Outer part of a palletizing robot's forearm; it carries the wrist.
- Datum: the elbow axis; X along the arm, Y up, z along the pivots.
- Joint to the inner forearm at X = 440. That part's end is 210 wide, from Y = 60 to 240. It has M12 threads at z = ±86, Y = 96, 132, 168 and 204, and two 10 mm dowels at z = ±86, Y = 150, standing out 14.
- Wrist axis at X = 1,650, Y = 0: two taper bearings and seals, 95 outside, between lugs 106 apart.
- Three cables and an air hose run inside. They leave at (1160, 100, 60) through a conduit elbow that needs a 50 mm opening and two M6 threads 74 apart, on a line that rises at 65° to X.
- Load at the wrist: 4.2 kN vertically, acceleration included. Its mass loads every drive behind it.
- 400 a year, in dust and splashes.

Weight this far out costs torque at every axis behind it, so the beam is A356; the same shape in iron would weigh 2.7 times as much. A sand core makes it a closed box with walls of about 10 mm and a clear run for the leads. The core is held at the open joint end and through the conduit opening. The four 7 mm holes by which the beam is screwed down for milling pass through both side walls, and left open they would let dust and splashes in to the leads. So each of the eight openings gets a soft plastic push-in plug after milling. Its ribbed shank grips in the hole itself, since the walls are 10 to 12 mm thick there, too much for a plug that snaps in behind thin sheet.

The box tapers from about 156 x 140 mm at the joint to 128 x 114 mm at X = 1,200. Bending at the joint is 4.2 × 1.21 = 5.1 kN m, about 20 MPa.

The flange is as wide as the inner forearm, while the box is only 140 mm. The eight screws therefore lie beside the box, where a driver reaches them. Their seats are milled to leave 23 mm. The dowel holes are reamed to 10.03 mm, so the beam slips on and off.

The wrist eye is 100 mm wide, with a bearing seat bored from each face.

The model, in FreeCAD:

```python
"""Forearm beam."""

import math
import FreeCAD as App
import Part
from FreeCAD import Vector

FOREARM = 1650
DRAFT = 1.5
STOCK = 3
LEAD_IN = 1
RING_GRIP = 0.04
DOWEL_SLIP = 0.03
TOOLING_D = 7  # holes by which large pieces are screwed down for milling
CLEAR = {3: 3.4, 4: 4.5, 5: 5.5, 6: 6.6, 8: 9, 10: 11, 12: 13.5, 16: 17.5, 20: 22}
UP = Vector(0, 0, 1)
BEHIND = Vector(-1, 0, 0)
TAPER = (60, 95, 23)
SEAT_DEPTH = 34
PIVOT_CORE = 76
PIVOT_LAND = 82
EYE_HALF = 50
CONDUIT_PORT = 50
FITTING_EARS = 37
BEAM_PORT = Vector(1160, 100, 60)
BEAM_PORT_TURN = -25
ROOT_END, BEAM_FLANGE = 440, 25
ROOT_ROWS = [(-472, -21, 240, -97, 97, 6), (-320, -17, 240, -97, 97, 6), (-260, 8, 236, -99, 99, 6), (-200, 34, 230, -102, 102, 6),
             (-100, 48, 228, -105, 105, 6), (150, 55, 236, -105, 105, 6), (ROOT_END + STOCK, 60, 240, -105, 105, 6)]
BEAM_ROWS = [(ROOT_END + 10, 78, 234, -70, 70, 6), (800, 57, 201, -64, 64, 6), (1200, 33, 161, -57, 57, 6), (1480, 12, 124, -52, 52, 6),
             (1570, -10, 104, -48, 48, 5), (FOREARM, -48, 56, -45, 45, 4)]
BEAM_ROOM = [(ROOT_END - 50, 92, 226, -58, 58, 5), (800, 67, 191, -54, 54, 5), (1200, 43, 151, -47, 47, 5), (1480, 22, 114, -42, 42, 5), (1578, 2, 88, -36, 36, 4)]
BEAM_AXIS, BEAM_STEP, BEAM_BOLT_Z, BEAM_BOLT_Y = 150, 74, 86, (-54, -18, 18, 54)

SLOPE = math.tan(math.radians(DRAFT))


def polar(r, angle):
    return Vector(r * math.cos(math.radians(angle)), r * math.sin(math.radians(angle)), 0)


def block(x0, x1, y0, y1, z0, z1):
    return Part.makeBox(abs(x1 - x0), abs(y1 - y0), abs(z1 - z0), Vector(min(x0, x1), min(y0, y1), min(z0, z1)))


def hull(*circles):
    """The outline that a string takes round circles (x, y, radius), given anticlockwise."""
    pairs = list(zip(circles, circles[1:] + circles[:1]))
    normals = []
    for a, b in pairs:
        dx, dy = b[0] - a[0], b[1] - a[1]
        normals.append(math.degrees(math.atan2(dy, dx) - math.acos((a[2] - b[2]) / math.hypot(dx, dy))))
    edges = []
    for k, (a, b) in enumerate(pairs):
        sweep = (normals[k] - normals[k - 1]) % 360
        arc = [Vector(a[0], a[1], 0) + polar(a[2], normals[k - 1] + sweep * t) for t in (0, 0.5, 1)]
        edges.append(Part.Arc(*arc).toShape())
        line = [Vector(c[0], c[1], 0) + polar(c[2], normals[k]) for c in (a, b)]
        edges.append(Part.LineSegment(*line).toShape())
    return Part.Wire(edges)


def boss(at, d, z0, z1, parting=0):
    """A round cast boss along Z, d across at the parting, as a list of cones."""
    levels = sorted({z0, parting, z1})
    radii = [d / 2 - abs(z - parting) * SLOPE for z in levels]
    return [Part.makeCone(radii[k], radii[k + 1], levels[k + 1] - levels[k], at + Vector(0, 0, levels[k]))
            for k in range(len(levels) - 1)]


def face(spot, out, d, depth):
    """Clears what stands over the spot."""
    return Part.makeCylinder(d / 2, depth, spot, out)


def bore(spot, out, d, depth):
    """A seat with a lead-in."""
    r = d / 2
    return [Part.makeCone(r + LEAD_IN, r, LEAD_IN, spot, -out),
            Part.makeCylinder(r, depth - LEAD_IN, spot - out * LEAD_IN, -out)]


def drill(spots, out, d, depth):
    return [Part.makeCylinder(d / 2, depth + 1, spot + out, -out) for spot in spots]


def fitting_flange(grow=0):
    middle, ear = (0, 0, CONDUIT_PORT / 2 + 8 + grow), 10 + grow
    return hull(middle, (0, FITTING_EARS, ear), middle, (0, -FITTING_EARS, ear))


def spline(points, start, end):
    """A cubic edge through points at the parameters 0, 1, 2..., with the given derivatives at its ends."""
    last = len(points) - 1
    gains, shifts = [0], [points[0] + start * (1 / 3)]
    for k in range(1, last):
        low, high = 3 if k == 1 else 2, 3 if k == last - 1 else 2
        pivot = 12 - low - high - low * gains[-1]
        shifts.append((points[k] * 12 - shifts[-1] * low) * (1 / pivot))
        gains.append(high / pivot)
    poles = [points[-1], points[-1] - end * (1 / 3)]  # from the end back to the start
    for gain, shift in zip(gains[::-1], shifts[::-1]):
        poles.append(shift - poles[-1] * gain)
    poles.append(points[0])
    curve = Part.BSplineCurve()
    curve.buildFromPolesMultsKnots(poles[::-1], [4] + [1] * (last - 1) + [4],
                                   [float(k) for k in range(last + 1)], False, 3)
    return curve.toShape()


def section(x, y0, y1, z0, z1, n, mid, slope):
    """The outline across X at x: y0 to y1 wide at height mid, z0 to z1 high, n full; both halves lean in from mid by the draft."""
    y, half, edges = (y0 + y1) / 2, (y1 - y0) / 2, []
    for high in (z1 - mid, z0 - mid):
        lean = min(slope * abs(high), 0.6 * half)
        turns = [k * math.pi / 400 for k in range(401)]
        rise = [abs(math.sin(t)) ** (2 / n) if 0 < k < 400 else 0 for k, t in enumerate(turns)]
        fine = [Vector(x, y + (half - lean * r) * math.copysign(abs(math.cos(t)) ** (2 / n), math.cos(t)), mid + high * r) for t, r in zip(turns, rise)]
        run = [0]
        for a, b in zip(fine, fine[1:]):
            run.append(run[-1] + (b - a).Length)
        points = [fine[0]]
        for k in range(1, 12):
            s = run[-1] * k / 12
            i = sum(r <= s for r in run) - 1
            points.append(fine[i] + (fine[i + 1] - fine[i]) * ((s - run[i]) / (run[i + 1] - run[i])))
        points.append(fine[-1])
        ways = [Vector(0, -lean, way * high).normalize() * (run[-1] / 12) for way in (1, -1)]
        edges.append(spline(points, *ways))
    return Part.Wire(edges)


def even(rows):
    """Rows at even steps, on curves that pass through the given ones and never overshoot them."""
    steps = [math.hypot(b[0] - a[0], max(abs(v - u) for u, v in zip(a[1:5], b[1:5]))) for a, b in zip(rows, rows[1:])]
    rates = [[(v - u) / h for u, v in zip(a, b)] for a, b, h in zip(rows, rows[1:], steps)]
    slopes = [rates[0], *([2 * p * q / (p + q) if p * q > 0 else 0 for p, q in zip(a, b)] for a, b in zip(rates, rates[1:])), rates[-1]]
    out, count = [], min(max(round(sum(steps) / 30), 14), 40)
    for i in range(count):
        s, k = i * sum(steps) / (count - 1), 0
        while k < len(steps) - 1 and s > steps[k]:
            s, k = s - steps[k], k + 1
        t, h = s / steps[k], steps[k]
        out.append([(1 + 2 * t) * (1 - t) ** 2 * a + t * (1 - t) ** 2 * h * p + t * t * (3 - 2 * t) * b + t * t * (t - 1) * h * q for a, b, p, q in zip(rows[k], rows[k + 1], slopes[k], slopes[k + 1])])
    return out


def body(rows):
    """A smooth, drafted solid along X through rows (x, y0, y1, z0, z1, n)."""
    rows = even(rows)
    near = [(rows[max(k - 1, 0)], rows[min(k + 1, len(rows) - 1)]) for k in range(len(rows))]
    steep = [min(math.hypot(1, max(abs(b[1] - a[1]), abs(b[2] - a[2])) / (b[0] - a[0])), 4) for a, b in near]
    return Part.makeLoft([section(*r, 0, SLOPE * s) for r, s in zip(rows, steep)], True, False, False, 8)


def pivot_eye(x, half):
    """Seats for two taper roller bearings and their seals, one from each face. The land between is bored with the first seat, and the second is set from it."""
    cuts = []
    for out in (UP, -UP):
        spot = Vector(x, 0, 0) + out * half
        cuts.append([face(spot, out, 2 * EYE_HALF + 44, STOCK + 1)])
        cuts.append(bore(spot, out, TAPER[1] - RING_GRIP, SEAT_DEPTH))
    cuts.append(bore(Vector(x, 0, half - SEAT_DEPTH), UP, PIVOT_LAND, 2 * (half - SEAT_DEPTH) + 1))
    return cuts


def tooling(spots, half):
    return drill([Vector(x, y, half) for x, y in spots], UP, TOOLING_D, 2 * half)


def beam_bolts(x):
    return [Vector(x, BEAM_AXIS + y, s * BEAM_BOLT_Z) for y in BEAM_BOLT_Y for s in (1, -1)]


def beam_dowels(x):
    return [Vector(x, BEAM_AXIS, s * BEAM_BOLT_Z) for s in (1, -1)]


BEAM_FITTING = App.Placement(BEAM_PORT, App.Rotation(UP, BEAM_PORT_TURN))
BEAM_SEAT = ROOT_END + BEAM_FLANGE - 2
BEAM_CUTS = [
    *pivot_eye(FOREARM, EYE_HALF),
    # screw holes
    drill(beam_bolts(ROOT_END), BEHIND, CLEAR[12], BEAM_FLANGE + 4),
    # dowels
    drill(beam_dowels(ROOT_END), BEHIND, 10 + DOWEL_SLIP, 16),
    # fitting screws, M6
    drill([BEAM_FITTING.multVec(Vector(0, s * FITTING_EARS, 0)) for s in (1, -1)], UP, 6, 20),
    tooling([(560, 120), (560, 180), (1480, 40), (1480, 80)], 75),  # through both walls; all eight openings are plugged after milling
]


def beam_outside():
    low = fitting_flange(2).translated(Vector(0, 0, -16))
    high = fitting_flange(2 - 16 * SLOPE)
    fitting = Part.makeLoft([low, high], True, True).transformed(BEAM_FITTING.toMatrix())
    flange = Part.Face(section(ROOT_END, *ROOT_ROWS[-1][1:], 0, SLOPE)).extrude(Vector(BEAM_FLANGE, 0, 0))
    eye = boss(Vector(FOREARM, 0, 0), 140, -EYE_HALF - STOCK, EYE_HALF + STOCK)
    return body(BEAM_ROWS).fuse([fitting, flange, *eye]).removeSplitter()


def beam_rooms():
    return [body(BEAM_ROOM),
            *boss(BEAM_PORT, CONDUIT_PORT + 2, -40, 30, -40),
            *boss(Vector(FOREARM, 0, 0), PIVOT_CORE, -EYE_HALF - 30, EYE_HALF + 30)]


part = beam_outside()
for room in beam_rooms():
    part = part.cut(room)
part = part.cut([block(BEAM_SEAT, BEAM_SEAT + 10, 0, 300, s * BEAM_STEP, s * 120) for s in (1, -1)])
for tools in BEAM_CUTS:
    for tool in tools:
        part = part.cut(tool)

result = part.removeSplitter()
Part.show(result)
```
